Each of a robot's four steered wheel modules has open gears on top of its motor plate, and needs a cover against balls and fingers. Positions are in mm from the steering axis and the plate's top.

The plate's outline spans 193 x 181 mm, with M4 threads at (115, −8) and (20, 104). An encoder, 28 mm across and 8 mm thick with M4 ears at ±18, must hang over the axis with its lower face 20 mm up; its lead must stay clear of the gears. At (−56, −56) a thumb screw passes down and draws up the bumper, pressing on the cover. On the rear modules, camera stands and a shield mount on top, and at one corner a 25.4 mm square post rises through it at (3, −44). One design should fit all corners. The printer takes 220 mm; four are needed a year.

The encoder sets the height: 20 mm plus its 8 mm body puts the underside of the roof at 28 mm. A 4 mm roof, which also carries the cameras, makes the cover 32 mm tall. The walls are 2.4 mm.

It follows the motor plate's outline, so it fits the printer, and it is printed in PETG lying on its roof.

The thumb screw's pull would bend the roof. A 19 mm pillar under its head takes the force straight down to the motor plate. Two 13 mm pillars hold the cover's own M4 screws; these are sunk to 3 mm above the plate, so short screws serve.

Two small pillars with eyes hang from the roof and lead the encoder's wire out above the gears. Every cover has all the holes for cameras and shield, and a place for the post, so any of the four can go on any corner as printed. An open hole for the post, 26.4 mm square, would fail to keep fingers out: on the three covers without a post, it would let a finger through to the gear on the steering axis, whose teeth run 4 mm beside it and 15 mm below the roof. So a 2 mm skin, flush with the roof's top, closes it. A recess in the roof's underside marks the square, and the skin is sawn out along the recess's edge only where the post stands; a cover cut in this way stays at that corner.

The model, in CadQuery:

```python
"""Module cover."""

import math
import cadquery as cq


def polar(radius, angle, centre=(0, 0)):
    return (centre[0] + radius * math.cos(math.radians(angle)), centre[1] + radius * math.sin(math.radians(angle)))


M4_CLEAR = 4.5
COUNTERBORE = 8.6
MODULE_PLATE_T, MOTOR_PLATE_Z, COVER_TOP, COVER_WALL, COVER_SKIN = 6, 122, 160, 2.4, 4
MODULE_OUTLINE = [(-67, -67), (75, -67), (126, -36), (126, 12), (24, 114), (-36, 114), (-67, 75)]
OUTLINE_R = 10
MODULE_TOP = MOTOR_PLATE_Z + MODULE_PLATE_T
COVER_SCREWS, COVER_FLOOR = [(115, -8), (20, 104)], 3
THUMB_SCREW = (-56, -56)
THUMB_HOLE = 6.5
LEAD_EYES, LEAD_EXIT = [(30, 30), (50, 50)], (69, 69)  # they carry the encoder's lead high over the gears
ENCODER_T = 8
ENCODER_EAR = 18
EYE_Z = COVER_TOP - COVER_SKIN - ENCODER_T / 2
PEDESTALS = {"rear left": [((-41, 14), 180)], "rear right": [((14, -21), 270), ((-9, 48), 180)]}
PEDESTAL_SCREW = 25
SHIELD_SCREWS = [(-47, v) for v in (-29, 11, 51)]
POST_ON_MODULE = (3, -44)
POST_W = 25.4
POST_SKIN = 2  # keeps fingers off the gears; it is sawn out only where the post stands

PEDESTAL_SCREWS = [
    polar(s, turn + 90, centre)
    for row in PEDESTALS.values()
    for centre, turn in row
    for s in (-PEDESTAL_SCREW, PEDESTAL_SCREW)
]
ENCODER_SCREWS = [(-ENCODER_EAR, 0), (ENCODER_EAR, 0)]

height = COVER_TOP - MODULE_TOP

cavity = (
    cq.Workplane("XY")
    .polyline(MODULE_OUTLINE).close()
    .offset2D(-COVER_WALL, "intersection")
    .extrude(height - COVER_SKIN)
    .edges("|Z").fillet(OUTLINE_R - COVER_WALL)
)
cover = (
    cq.Workplane("XY")
    .polyline(MODULE_OUTLINE).close()
    .extrude(height)
    .edges("|Z").fillet(OUTLINE_R)
    .cut(cavity)
)

# bosses and screw holes, all from the top face down
cover = (
    cover.copyWorkplane(cq.Workplane("XY", origin=(0, 0, height)))
    .pushPoints(COVER_SCREWS).circle(13 / 2).extrude(-height)
    .pushPoints([THUMB_SCREW]).circle(19 / 2).extrude(-height)
    .pushPoints(LEAD_EYES).circle(10 / 2).extrude(-(COVER_SKIN + ENCODER_T))
    .pushPoints(COVER_SCREWS).cboreHole(M4_CLEAR, COUNTERBORE, height - COVER_FLOOR)
    .pushPoints([THUMB_SCREW]).hole(THUMB_HOLE)
    .pushPoints([*PEDESTAL_SCREWS, *SHIELD_SCREWS, *ENCODER_SCREWS])
    .circle(M4_CLEAR / 2).cutBlind(-COVER_SKIN)
)

# a recess from below, which leaves the skin
recess = (
    cq.Workplane("XY")
    .box(POST_W + 1, POST_W + 1, 2 * (COVER_SKIN - POST_SKIN))
    .translate((*POST_ON_MODULE, height - COVER_SKIN))
)
cover = cover.cut(recess)

# cross holes for the encoder's lead
for size, points in ((4, LEAD_EYES), (7, [LEAD_EXIT])):
    for x, y in points:
        across = cq.Plane(origin=(x, y, EYE_Z - MODULE_TOP), xDir=(0, 0, 1), normal=(1, 1, 0))
        cover = cover.cut(cq.Workplane(across).circle(size / 2).extrude(6, both=True))

result = cover
```
